This housing carries the sliding beams of a sprayer's leg module, weighs in with a 24 kg module hung from its lid, and is needed 80 times a year, outdoors in copper spray. From the middle of its underside (x along the beams, y forward, z up), two guide plates 20 mm thick and 253 mm wide stand at x ±235, held by M6 screws at y ±30; bearings with 18 mm spigots sit at x ±170, with M5 screws at y ±17, and a 13.2 mm nozzle stem in the middle. Front and rear, M6 adjusting screws act at x ±190, z 60, and the lid's M6 screws at x ±90, z 103; the rear also takes a cover's M6 screws at x ±90, z 20, the front an electronics box at x ±93, z 75, and the lid's top closes at z 125.

The guide plates close both ends, so the housing needs only a floor and two walls: one sheet with two bends. 5052-H32 folds without cracking and, powder coated, stands up to the spray. It is laser-cut, holes included, so the many interfaces cost no extra set-up.

The length is 490 mm, flush with the outer faces of the guide plates. The outside width is 260 mm. With 3 mm walls that leaves 254 mm for plates of 253. The walls rise to 125 mm, level with the lid's top.

The 24 kg load is light for 3 mm sheet. What matters more is thread in thin walls: where a screw needs a thread, the hole is sized for a pressed-in clinch nut, 8.7 mm for M6 and 6.4 mm for M5. Where an M6 screw only passes through, the hole is 6.6 mm.

The floor's holes are symmetrical, and one housing serves both sides of the machine.

Four 8 mm holes at x ±210, y ±110 drain the floor, clear of the bearings, the guide plates and the bends. Spray and washing water get in round the beams, whose windows in the guide plates start about 17 mm above the floor, and screws, bearings and the nozzle stem sit in all the other holes below. One of the two bearings carries no shaft, but its open 10 mm bore starts 8.7 mm above the floor, and the half-millimetre gaps beside the guide plates clog easily, so without the drains copper spray could stand inside, up to 8.7 mm deep.

The model, in CadQuery:

```python
"""Housing."""

import cadquery as cq

HOUSING_L, HOUSING_W, HOUSING_H, HOUSING_Z, HOUSING_T = 490, 260, 125, 1860, 3
FACE_SCREW_X = 90
FACE_SCREW_Z = (20, 103)
BEAM_Z = 1920
GUIDE_T = 20
GUIDE_SCREW_Y = 30
GUIDE_X = (HOUSING_L - GUIDE_T) / 2
PAD_X = 190
PINION_X = 170
FLOOR_BEARING_SCREW = 17
BOX_Z = 1935
BOX_LUG = 93
CLINCH = {5: (6.4, 8.7, 2), 6: (8.7, 11, 4)}  # hole, body, height
CLINCH_HOLE = CLINCH[6][0]
G14 = 13.2


def block(length, width, height, z, radius):
    """A block from z up, with its long bottom edges rounded."""
    return (
        cq.Workplane("XY", origin=(0, 0, z))
        .box(length, width, height, centered=(True, True, False))
        .edges("|X and <Z")
        .fillet(radius)
    )


def holes(d, places, depth, plane="XY", both=False):
    return cq.Workplane(plane).pushPoints(places).circle(d / 2).extrude(depth, both=both)


GUIDE_SCREWS = [(x, y) for x in (-GUIDE_X, GUIDE_X) for y in (-GUIDE_SCREW_Y, GUIDE_SCREW_Y)]
DRAINS = [(x, y) for x in (-210, 210) for y in (-110, 110)]  # in the floor's corners, inside the guide plates

t = HOUSING_T

# floor and two walls, bent up with an inner radius of t
housing = block(HOUSING_L, HOUSING_W, HOUSING_H, 0, 2 * t).cut(
    block(HOUSING_L, HOUSING_W - 2 * t, HOUSING_H, t, t)
)

# both walls
housing = (
    housing
    .cut(holes(CLINCH_HOLE, [(k * PAD_X, BEAM_Z - HOUSING_Z) for k in (-1, 1)], HOUSING_W, "XZ", both=True))
    .cut(holes(6.6, [(k * FACE_SCREW_X, FACE_SCREW_Z[1]) for k in (-1, 1)], HOUSING_W, "XZ", both=True))
)

# the wall at -y, then the wall at +y
housing = (
    housing
    .cut(holes(CLINCH_HOLE, [(k * FACE_SCREW_X, FACE_SCREW_Z[0]) for k in (-1, 1)], HOUSING_W, "XZ"))
    .cut(holes(CLINCH_HOLE, [(k * BOX_LUG, BOX_Z - HOUSING_Z) for k in (-1, 1)], -HOUSING_W, "XZ"))
)

# floor
housing = (
    housing
    .cut(holes(18.2, [(s * PINION_X, 0) for s in (1, -1)], t))
    .cut(holes(CLINCH[5][0], [(s * PINION_X, k * FLOOR_BEARING_SCREW) for s in (1, -1) for k in (-1, 1)], t))
    .cut(holes(6.6, GUIDE_SCREWS, t))
    .cut(holes(G14 + 0.3, [(0, 0)], t))
    .cut(holes(8, DRAINS, t))
)

result = housing
```
